The instrument hold has a hinged leaf on each side. Under its hinge line the deck's edge needs a prop at x 4,200 from the transom, where a hull frame stands below.

In that cross-section, as distance from the centreline and height above the keel:

- the deck's bottom flange has its top at 650 and its inner edge at 702;
- the outer skin's inner face runs from (741, 650) up to (683, 782);
- the sloping deck goes on from there to (580, 825);
- a coaming, square to the deck and welded under it there, reaches down to (570, 802).

Instruments pass inboard of the coaming, so nothing may stand inside 570.

The leaf weighs 12 kg. Its four hinges each hold it with 12 N m of friction, and that torque goes into the deck's edge. All parts around are welded aluminium; the skins and the coaming are about 3 mm thick. Yearly need: 24.

The hinges' friction puts 4 x 12 = 48 N m into the deck's edge, so stiffness counts here more than strength. The edge would otherwise hang on a sloping 3 mm skin alone. A plate in the plane of the hull frame ties it to the flange.

I fill the corner with one flat gusset of 3.04 mm 5052-H32, the thickness of the skins, so the welds to them join like to like. It has five corners. Two sides follow the outer skin and the sloping deck, one stands on the flange and a short one backs the coaming.

The free edge runs straight from the flange's inner edge at (702, 650) to the coaming's foot at (570, 802). So the hold loses no width, and the gusset has no loose corner beyond that line.

Laser cutting suits the odd angles at this number. The edges under the skins are cut 0.08 mm short, so that the knee drops in before welding.

The part in FreeCAD (millimetres):

```python
"""Mid deck knee, drawn flat for starboard; turned over, it serves to port.

x runs to port from the centreline, so the knee lies at negative x; y runs up from the keel, and z forward from the frame's aft face, 4,200 from the transom.
"""

import math
import FreeCAD as App
import Part
from FreeCAD import Vector

SKIN_T = 3.04
WELD_GAP = 0.08
SHEER_Z = 650
HALF_BEAM = 860
PARALLEL_X = 3200
FLANGE_W = 100
FLANGE_TURN = (5325, -597)
SCREW_EDGE = 25
BAND_Y = 800
BAND_LEAN = 24
BAND_R = 9400
KNUCKLE_Z = 820
SHOULDER_SLOPE = 23
SHOULDER_FALL = 3.2
HOLD_FRAMES = (3700, 4200, 4700)
COAMING_DEPTH = 25
HATCH_LAP = 20
HINGE_ENDS = ((3515, -666), (4830, -536))


def sin(degrees):
    return math.sin(math.radians(degrees))


def cos(degrees):
    return math.cos(math.radians(degrees))


def tan(degrees):
    return math.tan(math.radians(degrees))


def facet(point, normal):
    """A plane, as a point on it and its unit normal."""
    return Vector(point), Vector(normal).normalize()


def aft_of(x):
    return facet((x, 0, 0), (1, 0, 0))


def above(z):
    return facet((0, 0, z), (0, 0, -1))


def offset(plane, distance):
    point, normal = plane
    return point + normal * distance, normal


def spot(plane, x, y):
    """The point of the plane at x and y."""
    point, normal = plane
    return Vector(x, y, point.z - (normal.x * (x - point.x) + normal.y * (y - point.y)) / normal.z)


def meet(a, b, c):
    """The point that three planes share."""
    (p, n), (q, m), (r, k) = a, b, c
    total = m.cross(k) * p.dot(n) + k.cross(n) * q.dot(m) + n.cross(m) * r.dot(k)
    return total * (1 / n.dot(m.cross(k)))


KNUCKLE_Y = BAND_Y - (KNUCKLE_Z - SHEER_Z) * tan(BAND_LEAN)
BOW_SHOULDER = facet((PARALLEL_X, -KNUCKLE_Y, KNUCKLE_Z), (tan(SHOULDER_FALL), -tan(SHOULDER_SLOPE), 1))


def band_at(x):
    """The band's line in the section at x, forward of the parallel sides."""
    depth = BAND_R - math.sqrt(BAND_R**2 - (x - PARALLEL_X)**2)
    return offset(facet((x, -BAND_Y, SHEER_Z), (0, -cos(BAND_LEAN), sin(BAND_LEAN))), -depth)


def on_sheer(x):
    """The place on the line of the deck screws at x."""
    run, rise = FLANGE_TURN[0] - PARALLEL_X, FLANGE_TURN[1] + HALF_BEAM
    radius = (run**2 + rise**2) / (2 * rise)
    return Vector(x, radius - HALF_BEAM - math.sqrt((radius - SCREW_EDGE)**2 - (x - PARALLEL_X)**2), 0)


HINGE_A, HINGE_B = (spot(BOW_SHOULDER, x, y) for x, y in HINGE_ENDS)
# The hinge coaming's limit is square to the deck.
HINGE_LIMIT = facet(HINGE_A, (HINGE_B - HINGE_A).cross(BOW_SHOULDER[1]))
HINGE_COAMING = offset(HINGE_LIMIT, -HATCH_LAP - WELD_GAP - SKIN_T)
x = HOLD_FRAMES[1]

section, wall = aft_of(x + SKIN_T), offset(HINGE_COAMING, SKIN_T + 0.35)
foot = Vector(x, on_sheer(x).y + FLANGE_W - SCREW_EDGE, SHEER_Z)
head = meet(wall, offset(BOW_SHOULDER, -COAMING_DEPTH), section)
deck = offset(BOW_SHOULDER, -WELD_GAP)
point, normal = band_at(x + SKIN_T)
band = (point + Vector(0, WELD_GAP, 0), normal)

corners = [
    meet(band, above(SHEER_Z), section),
    foot,
    head,
    meet(wall, deck, section),
    meet(band, deck, section),
]
outline = [Vector(p.y, p.z, 0) for p in corners]
plate = Part.Face(Part.makePolygon(outline + outline[:1])).extrude(Vector(0, 0, SKIN_T))

result = plate
Part.show(result)
```
